A wheel's fixed axle lies in a bored block and must neither turn nor pull out. This part holds it, and is removed in the field with a hex key from above.

Datum: the middle of the flat on the axle.
- The flat is 12 mm wide across the axle and sits in a notch 21 mm long.
- The block has an open slot there, 20.4 mm wide along the axle and 44 mm across, with its floor 0.5 mm below the flat.
- Two M6 threads in that floor, 15.5 mm to either side of the datum, take screws that pull about 9 kN each.

The axle tries to turn with up to 50 N m, and is pushed endwise with up to 940 N. The place is open to mud and rain. Four per robot, 480 a year.

A plain bar does the whole job. It is sawn from 20 × 12 mm bright C45 flat, 44 mm long, drilled twice at 6.6 mm and zinc plated. The stock width already fits both the 20.4 mm slot and the 21 mm notch, so the bar itself stops the axle endwise and no face needs milling.

Together the screws press with 18 kN. A torque of 50 N m moves the contact 50,000 / 18,000 = 2.8 mm off centre, well inside the flat's 6 mm half width, so the axle cannot rock.

The thickness follows from bending. In the middle, with the pressure even over the flat, 9 kN × 12.5 mm on a 20 × 12 mm section gives about 230 MPa, which C45 stands.

CAD program (CadQuery, mm):

```python
"""Axle clamp. Lies in the axle's notch and is screwed down on its flat: it holds the axle against turning and endwise."""

import cadquery as cq

CLEAR = {3: 3.4, 4: 4.5, 5: 5.5, 6: 6.6, 8: 9}
BOSS_W = 44
JAW_W = 20
JAW_T = 12
JAW_SCREW_X = 15.5

result = (
    cq.Workplane("XY")
    .box(BOSS_W, JAW_W, JAW_T, centered=(True, True, False))
    .faces(">Z")
    .workplane(origin=(0, 0, JAW_T))
    .pushPoints([(-JAW_SCREW_X, 0), (JAW_SCREW_X, 0)])
    .hole(CLEAR[6])
)
```
